This sheet part divides a small film-drying oven: air behind it, film in front. It should also form both ends of the chamber and its front on either side of the hatch. 6 a year.

x and z are from the oven's middle; y = 0 is the inside of the outer front panel, whose hatch opening spans x ±148, z -98 to 88. A separate liner gives the roof and floor, with inner faces at z ±149, and the front above and below the hatch, with lips that turn out to the panel at z 90 and -100. Its back stands at y 317. Its ends come forward to y 277, with inner faces at x ±214, and reach from z -147.5 to 135.5; the roof and floor stop at x ±213.

Air at up to 170 °C, 38 m³/h measured cold, enters through the liner's back. Film 180 wide runs level along x at z 5, centred on y 168, and must dry on both faces. A 6 mm probe passes forward on the axis. Lagging 25 thick fills the space behind the outer front panel.

One wrapped sheet, with two strips to seal it, can do all three jobs: 1 mm stainless 304, which needs no paint at 170 °C, laser-cut flat and given six bends.

Its back stands at y 276, leaving a 40 mm plenum. The ends run forward from there, in front of the liner's and almost in line with them. The front returns at y 25 to leave room for the lagging, then turns out to the panel at x ±150, just outside the hatch opening.

Sixteen slots, 70 x 2, lie in four rows at z ±55 and ±115, two above the film and two below. Their 2240 mm² passes 38 m³/h at 4.7 m/s, measured cold. Short slots keep webs between them, so the thin sheet stays flat.

Each end has a film slit of 200 x 12, which gives 10 mm at each edge of the film and nearly 6 above and below. The probe has an 8 mm hole.

The folded sheet alone would not close the plenum. The liner's ends stand 1 mm outside its own, and with the rounded bend this would leave a gap of 1.6 mm down each rear corner: about 900 mm² in all, 40% of the slots' area, through which air would slip past them. The liner's ends also stop 13.5 mm below its roof, which would leave another 470 mm² of the plenum open at each side. Two strips of the same sheet, 45 wide and 300 long, cover both openings, all but 10 mm² at each side. They would catch on the liner's ends as the plate slides in from the side, so they come last. Once the plate is in the liner, each is pushed into the 1 mm step from the front, to lie from y 270 to 315 against the edges of the roof and floor, and welded to plate and liner.

The model, in CadQuery:

```python
"""Short nozzle plate. The ends of the chamber with its front beside the hatch, and the front of the plenum.
Four rows of slots blow over and under the film, which is bare and level here.
x and z are from the oven's middle; y is from the machine's door faces, so the inside of the outer front panel lies at y 112."""

import cadquery as cq

WEB_Y = 280
WEB_T = 0.2
ROLLER_D, FACE = 80, 200
ROLLER = {5: (1390, 660), 6: (770, 660)}
OVEN_Z, OVEN_LENGTH = 490, 500
OVEN_H = 410
OVEN_FRONT = 110
OVEN_T = 2
LINER_T = 1
WOOL = 55
END_WOOL = 35
NOZZLE_Y = 388
LINER_FRONT, THROAT = OVEN_FRONT + 27, 3  # the chamber's front wall; its throat stands that far round the hatch opening
SLIT_H = 12
PROBE_D = 6
JET_W = 2
STRIP_W, STRIP_LAP = 45, 6  # the strips that seal the rear corners, and how far they reach forward of the back
HATCH_W = 340
HATCH_Z = (-120, 110)
HATCH_LAP = 22


def at(corners):
    """Picks the upright edges at these corners and at their mirror images."""
    def picked(edge):
        c = edge.Center()
        return any(abs(abs(c.x) - u) < 0.01 and abs(c.y - v) < 0.01 for u, v in corners)
    return picked


length, t, skin = OVEN_LENGTH, LINER_T, OVEN_FRONT + OVEN_T
end, top, front = length / 2 - END_WOOL - 2.5 * t, OVEN_H / 2 - WOOL - t, LINER_FRONT + t / 2

# Half the width, the sill and the head of the way from the hatch into the chamber.
lap = HATCH_LAP - THROAT + t / 2
side, sill, head = HATCH_W / 2 - lap, HATCH_Z[0] + lap, HATCH_Z[1] - lap

# The folded sheet: the inside radius is t.
h = t / 2
inside = [(side + h, front - h), (end - h, front + h), (end - h, NOZZLE_Y)]
outside = [(side - h, front + h), (end + h, front - h), (end + h, NOZZLE_Y + t)]
inner = [(side - h, skin), outside[0], inside[1], inside[2]]
outer = [(side + h, skin), inside[0], outside[1], outside[2]]
profile = (
    inner
    + [(-u, v) for u, v in inner[::-1]]
    + [(-u, v) for u, v in outer]
    + outer[::-1]
)
plate = (
    cq.Workplane("XY")
    .polyline(profile).close()
    .extrude(top, both=True)
    .edges("|Z").filter(at(inside)).fillet(t)
    .edges("|Z").filter(at(outside)).fillet(2 * t)
)

for low, high in ((-top, sill + t), (head - t, top)):
    plate = plate.cut(
        cq.Workplane("XY", origin=(0, skin, low))
        .box(length, front + 1.5 * t - skin, high - low, centered=(True, False, False))
    )

# Through both ends, at the height that the film has from the oven's middle.
film = round(ROLLER[5][1] + ROLLER_D / 2 + WEB_T / 2 - OVEN_Z - OVEN_H / 2)
plate = plate.cut(
    cq.Workplane("YZ")
    .center(WEB_Y, film)
    .rect(FACE, SLIT_H)
    .extrude(length / 2, both=True)
    .edges("|X").fillet(4)
)

plate = plate.cut(
    cq.Workplane("XZ", origin=(0, NOZZLE_Y, 0))
    .circle((PROBE_D + 2) / 2)
    .extrude(-t)
)

for row in (-85, 85):
    plate = plate.cut(
        cq.Workplane("XZ", origin=(0, NOZZLE_Y, row))
        .rarray(100, 60, length // 100 - 1, 2)
        .rect(70, JET_W)
        .extrude(-t)
    )

# Two strips close the plenum between the plate and the liner's ends; they are welded on once the plate is in the liner.
for x in (-end - h - t, end + h):
    plate = plate.union(
        cq.Workplane("XY", origin=(x, NOZZLE_Y - STRIP_LAP, -top - t))
        .box(t, STRIP_W, 2 * (top + t), centered=(False, False, False))
    )

result = plate
```
